Design the wing of a hand-turned toy butterfly. Each toy has a left and a right one, so 40,000 are needed a year, cheaply. Measure X outward from the hinge axis and Y to the rear.

- Two hinge arms, 2.5 mm thick, are centred at Y -9.2 and 18.2. Each is solid out to X 7, then forks to X 16.5. The jaws are 2.5 mm apart at the root and 2.4 mm at the tips, centred on the axis.
- A lug for the drive rod comes from below. Its tongue is 6 mm long in X and 2.5 mm thick, at X 29.5, Y 7.7.
- Fixed parts beside the axis reach 3.4 mm from it.
- Swing: 10° below level to 25° above, up to twice a second.
- Weight moment about the hinge: at most 4 mN m.
- The rod may push 21 N while a child holds the tip.
- Room: X to 100, Y ±65.
- It should look like a real wing, and fit without glue.

A light, patterned sheet is what the weight limit and the look both ask for. Laser cutting in 2.5 mm plywood gives any outline and any window at no tooling cost, and the sheet fits the arms' jaws.

The hinge axis lies in the sheet's middle plane, so the same piece turned over makes the other side. One program cuts both.

The wing reaches about 90 from the axis and is 113 from front to back, with scalloped edges rounded to 0.4 where they meet. Twelve windows leave vein-like bars and take weight off, much of it far from the hinge. I estimate 7 g with fittings and 3 mN m. The face grain runs along the span, the direction in which the wing bends.

The root starts at X 4.5, clear of the fixed parts. Two notches, 2.5 deep, grip the arms' faces, so arm and wing are halved into each other. The lug's mortise has inward-bowed ends that hold the tongue by 0.1 each.

The thin bars under a held tip are to be tested.

The model, in FreeCAD:

```python
"""Wing. Z = 0 is the sheet's underside; the hinge axis runs along Y at X = 0, half the sheet's thickness higher."""

import math

import FreeCAD as App
import Part
from FreeCAD import Vector

NOMINAL_PLY = 2.5  # model maker's basswood plywood; the toy's plastic parts are moulded to suit this thickness
PLY_OVER = 0  # set to each batch as measured, -0.15 to 0.15; only the plywood pieces follow it
PLY = NOMINAL_PLY + PLY_OVER
TAB_GRIP = 0.2  # the tab crushes the crest of each bowed mortise end by half of this
MORTISE_BOW = 0.35
END_PLAY = 0.3  # on each side of what turns
POST_Y = 4.5
BULKHEAD_PITCH = 33
BULKHEAD_Y = (POST_Y - BULKHEAD_PITCH / 2, POST_Y + BULKHEAD_PITCH / 2)
WING_ROOT = 4.5
WING_NICK = 0.4  # radius between two scallops
WING_EDGE = [
    [(WING_ROOT, -10), (7, -16), (13, -23), (25, -32.5), (40, -42), (55, -49), (70, -54), (79, -55.5), (85.5, -54), (89.5, -47), (87, -37), (81, -28)],
    [(81, -28), (80, -22), (76, -16)],
    [(76, -16), (74, -9.5), (67.5, -6)],
    [(67.5, -6), (65, -1), (59, 3), (48, 4.5)],
    [(48, 4.5), (56, 8.5), (63, 15), (67, 23), (64, 30)],
    [(64, 30), (64, 37), (58, 41)],
    [(58, 41), (55.5, 48), (49, 51)],
    [(49, 51), (45, 56), (39, 57.5), (32, 56)],
    [(32, 56), (27, 56.5), (24, 54)],
    [(24, 54), (18, 42), (11, 30), (WING_ROOT, 23)],  # inner edge of the hind lobe
]
WING_WINDOWS = [  # corners: x, y, radius
    [(23, -22, 0.3), (55, -38, 150), (78.5, -47, 1.2), (77, -50.5, 1.8), (53, -41.5, 120)],
    [(19.5, -10.5, 2.8), (52, -24.5, 200), (78, -34, 8), (82, -46, 3), (48, -31, 200), (17, -16, 2.8)],
    [(18.5, 1, 2), (48, -11, 200), (73, -20, 4), (73.5, -28, 2.5), (46, -18, 200), (16.5, -3.5, 2)],
    [(26, 1, 0.3), (46, 1.5, 45), (59, -2.5, 8), (63, -9.5, 8), (71, -15, 0.5), (54, -9.5, 100)],
    [(42.5, 10.5, 0.8), (52, 13.5, 40), (60, 17.5, 1), (58.5, 20, 1), (50, 16, 40), (41.5, 12.5, 0.8)],
    [(43, 15.5, 1), (53, 20, 40), (62, 23.5, 1), (61, 28, 1), (50, 23, 30), (42, 18, 1)],
    [(51.5, 26, 0.6), (61.5, 30.5, 1), (59.5, 34.5, 1), (50.5, 28, 0.6)],
    [(48.5, 29.5, 1), (57.5, 35.5, 1.5), (53.5, 41, 1.5), (47, 33, 2)],
    [(45.5, 34.5, 1), (51, 46, 1), (48, 48, 1), (43.5, 37, 1.5)],
    [(31, 11.5, 1.2), (47, 28, 1.5), (43.5, 31.5, 1.5), (28.5, 14, 1.2)],
    [(24.5, 15, 1), (38, 31, 40), (45, 49.5, 1), (37.5, 52.5, 1), (31, 33, 60), (22, 16.5, 1)],
    [(17.5, 18, 1), (27, 34, 60), (32, 50, 0.6), (30, 50.5, 0.6), (22, 37, 60), (15.5, 20, 1)],
]
FORK_ROOT = WING_ROOT + PLY  # arm and wing are halved into each other, and meet here
ARM_Y = (BULKHEAD_Y[0] + PLY + END_PLAY, BULKHEAD_Y[1] - PLY - END_PLAY)
LUG_X = 29.5
LUG_TAB = 6
ROD_Y = 10.5
LUG_Y = ROD_Y - PLY - END_PLAY


def mortise(tab):
    """The opening for a tab that lies along x. Its ends bow inward, and the tab crushes them."""
    tight = (tab - TAB_GRIP) / 2
    wide = tight + MORTISE_BOW
    edges = []
    for end in (1, -1):
        start = Vector(end * wide, -end * PLY / 2, 0)
        corner = Vector(end * wide, end * PLY / 2, 0)
        edges.append(Part.Arc(start, Vector(end * tight, 0, 0), corner).toShape())
        edges.append(Part.LineSegment(corner, Vector(-end * wide, end * PLY / 2, 0)).toShape())
    return Part.Face(Part.Wire(edges))


def rounded(edges, radii):
    """The face within a closed chain of edges, with a radius at the start of each edge."""
    arcs, starts, ends = [], [], []
    for i, radius in enumerate(radii):
        before, after = edges[i - 1], edges[i]
        s, t = before.LastParameter, after.FirstParameter
        turn = before.tangentAt(s).cross(after.tangentAt(t)).z
        side = Vector(0, 0, math.copysign(radius, turn))
        # Slide both tangent points along their edges until they share one arc centre
        for _ in range(40):
            a, b = before.derivative1At(s), after.derivative1At(t)
            to_centre_a = side.cross(before.tangentAt(s))
            to_centre_b = side.cross(after.tangentAt(t))
            gap = after.valueAt(t) + to_centre_b - before.valueAt(s) - to_centre_a
            s += gap.cross(b).z / a.cross(b).z
            t += gap.cross(a).z / a.cross(b).z
        centre = before.valueAt(s) + to_centre_a
        middle = centre - (to_centre_a + to_centre_b).normalize() * radius
        arcs.append(Part.Arc(before.valueAt(s), middle, after.valueAt(t)).toShape())
        ends.append(s)
        starts.append(t)
    outline = []
    for arc, edge, start, end in zip(arcs, edges, starts, ends[1:] + ends[:1]):
        outline += [arc, edge.Curve.toShape(start, end)]
    return Part.Face(Part.Wire(outline))


# One shape for both sides: the left wing is the right one turned over
edges = []
for scallop in WING_EDGE:
    spline = Part.BSplineCurve()
    spline.interpolate([Vector(x, y, 0) for x, y in scallop])
    edges.append(spline.toShape())
edges.append(Part.LineSegment(Vector(*WING_EDGE[-1][-1], 0), Vector(*WING_EDGE[0][0], 0)).toShape())
outline = rounded(edges, [WING_NICK] * len(edges))

openings = []
for corners in WING_WINDOWS:
    points = [Vector(x, y, 0) for x, y, _ in corners]
    sides = [Part.LineSegment(p, q).toShape() for p, q in zip(points, points[1:] + points[:1])]
    openings.append(rounded(sides, [r for _, _, r in corners]))
for y in ARM_Y:  # notches that grip the arms' faces
    notch = mortise(PLY).rotated(Vector(0, 0, 0), Vector(0, 0, 1), 90)
    openings.append(notch.translated(Vector(FORK_ROOT - PLY / 2, y, 0)))
openings.append(mortise(LUG_TAB).translated(Vector(LUG_X, LUG_Y, 0)))

thickness = Vector(0, 0, PLY)
wing = outline.extrude(thickness).cut([opening.extrude(thickness) for opening in openings])

result = wing
Part.show(result)
```
